The drone's battery and front tray ride on two carbon rails, and the rails are held only by rubber grommets. In a hard stop they could slide lengthwise. Design a stop for them, one on each side of the rear hanger on both rails.

The rail is 10 mm outside with a 1 mm wall, so it must not be drilled or pinched hard. The stop bears on the grommet's lip, which is 15 mm across. The hub's underside is 13 mm from the rail's axis. About 1.7 kg hangs on the pair of rails; take 3 g along them. The stops go on during assembly and are never moved again. 160 a year.

A stop that is never moved can be glued, which spares the thin tube any hole or clamp screw. The part is a plain ring, 16 mm outside and 6 mm long. It covers the whole 15 mm lip and still clears the hub by 5 mm.

The bore is 10.2 mm, leaving 0.1 mm all round for epoxy. Chamfers of 0.4 mm at both mouths let it slide on from either end and hold a fillet of glue.

At 3 g the load is 1.7 x 29.4 = 50 N, or 25 N on each rail. The bond is about π x 10 x 5.2 = 163 mm², so it sees 0.15 MPa.

It is printed flat in PETG, without support. For 160 small rings a year that needs no tooling.

CAD program (FreeCAD, mm):

```python
"""Rail collar."""

import FreeCAD as App
import Part
from FreeCAD import Vector

LEAD_IN = 0.4
PRINT_PLAY = 0.2
RAIL_D = 10
RAIL_COLLAR = (16, 6)


def turned(*outline):
    """A solid of revolution about z from its (radius, height) outline."""
    points = [Vector(r, 0, z) for r, z in outline]
    face = Part.Face(Part.makePolygon(points + points[:1]))
    return face.revolve(Vector(0, 0, 0), Vector(0, 0, 1), 360)


(d, h), bore = RAIL_COLLAR, (RAIL_D + PRINT_PLAY) / 2

result = turned((bore + LEAD_IN, 0), (d / 2, 0), (d / 2, h), (bore + LEAD_IN, h), (bore, h - LEAD_IN), (bore, LEAD_IN))
Part.show(result)
```
